- Top half of the clamp that holds a quadcopter's four arms; the electronics stand on it. Datum: frame centre, y forward.
- Arms lie underneath at 45°. M3 screws come up through them on 20, 30.5 and 44 mm squares and need threads here.
- Each arm brings 8 N of thrust, 125 mm from the centre.
- Soft blocks bear on its ends at y = ±41.2. Each has a rib 32.1 x 2.6 mm, centred at y = ±37, to be gripped.
- Canopy side plates, 1.5 mm thick with inner faces at x = ±20, swing down past the front end. A tab 22 mm long on each enters the plate at y = 0.
- Battery straps, 20 mm wide, pass through it.
- Low mass and cost matter; 300 a year. The frame is sold as a carbon frame.

Everything here is a hole pattern in a flat sheet, so I rout it from 2 mm carbon-epoxy sheet, which is stiff and light. It conducts, so the boards must stand clear of it on their screws. Two millimetres is too thin to tap for M3. The twelve holes are therefore 4.2 mm, for press nuts.

The ends are 39.6 mm wide, which lets the side plates pass with 0.2 mm a side. Lobes about 55 mm across carry the outer screws and support the arms further out. Between them the edge is hollow, to save mass. The tab slots are 24 x 2 mm, with 0.25 mm beside each face of the tab. They leave only 1.6 mm of plate outside them at the waist, which is the place to watch after a crash.

Slots of 32 x 2.5 mm grip the ribs by 0.1 mm. The strap windows are 23 mm wide. Triangles and a 9.5 mm centre hole take out more material.

The model, in CadQuery:

```python
"""Upper plate."""

import cadquery as cq

BASE_T = 2
CANOPY_T = 1.5
SCREW_SQUARES = (20, 30.5, 44)  # the middle one is the 30.5 x 30.5 M3 flight controller pattern
CAGE_W = 40  # between the side plates
SIDE_PLAY = 0.2
BASE_L = 82.4
NECK_W = CAGE_W - 2 * SIDE_PLAY
NECK_Y = 33.5
LOBE_X, LOBE_R = 29, 9
LOBE_Y = NECK_Y - (LOBE_X - NECK_W / 2)
WAIST_R = 55
CENTRE_HOLE = 9.5
TRIANGLE = ((-8.5, 17.5), (8.5, 17.5), (0, 9.5))
STRAP_WINDOW = ((-11.5, 31.5), (11.5, 31.5), (11.5, 24.5), (-11.5, 24.5))  # for 20 mm straps
KEY_Y, KEY_SLOT_W = 37, 2.5
UPPER_KEY_L = 32
TAB_SLOT_L, TAB_SLOT_W = 24, CANOPY_T + 0.5
NUT_HOLE = 4.2  # for M3 press nuts

# The plate's outline, with rounded corners
plate = (
    cq.Workplane("XY")
    .moveTo(NECK_W / 2, BASE_L / 2)
    .lineTo(NECK_W / 2, NECK_Y)
    .lineTo(LOBE_X, LOBE_Y)
    .radiusArc((LOBE_X, -LOBE_Y), -WAIST_R)
    .lineTo(NECK_W / 2, -NECK_Y)
    .lineTo(NECK_W / 2, -BASE_L / 2)
    .lineTo(-NECK_W / 2, -BASE_L / 2)
    .lineTo(-NECK_W / 2, -NECK_Y)
    .lineTo(-LOBE_X, -LOBE_Y)
    .radiusArc((-LOBE_X, LOBE_Y), -WAIST_R)
    .lineTo(-NECK_W / 2, NECK_Y)
    .lineTo(-NECK_W / 2, BASE_L / 2)
    .close()
    .extrude(BASE_T)
)
plate = plate.edges("|Z").edges(">>Y[-2] or <<Y[-2]").fillet(1.5)
plate = plate.edges("|Z").edges(">X or <X").fillet(LOBE_R)
plate = plate.edges("|Z").edges(">Y or <Y").fillet(0.5)

# Windows
triangle = (
    cq.Workplane("XY")
    .polyline(TRIANGLE)
    .close()
    .extrude(BASE_T)
    .edges("|Z").edges(">Y").fillet(1.1)
    .edges("|Z").edges("<Y").fillet(2.5)
)
for angle in (0, 90, 180, 270):
    plate = plate.cut(triangle.rotate((0, 0, 0), (0, 0, 1), angle))

strap_window = (
    cq.Workplane("XY")
    .moveTo(*STRAP_WINDOW[0])
    .lineTo(*STRAP_WINDOW[1])
    .lineTo(*STRAP_WINDOW[2])
    .radiusArc(STRAP_WINDOW[3], 45)
    .close()
    .extrude(BASE_T)
    .edges("|Z").fillet(2)
)
for angle in (0, 180):
    plate = plate.cut(strap_window.rotate((0, 0, 0), (0, 0, 1), angle))

# Centre hole, key slots and tab slots
plate = (
    plate.faces(">Z").workplane(origin=(0, 0, 0))
    .hole(CENTRE_HOLE)
    .pushPoints([(0, -KEY_Y), (0, KEY_Y)])
    .slot2D(UPPER_KEY_L, KEY_SLOT_W)
    .cutThruAll()
    .pushPoints([(-(CAGE_W + CANOPY_T) / 2, 0), ((CAGE_W + CANOPY_T) / 2, 0)])
    .slot2D(TAB_SLOT_L, TAB_SLOT_W, 90)
    .cutThruAll()
)

# Twelve screw holes
for side in SCREW_SQUARES:
    plate = (
        plate.faces(">Z").workplane(origin=(0, 0, 0))
        .rarray(side, side, 2, 2)
        .hole(NUT_HOLE)
    )

result = plate
```
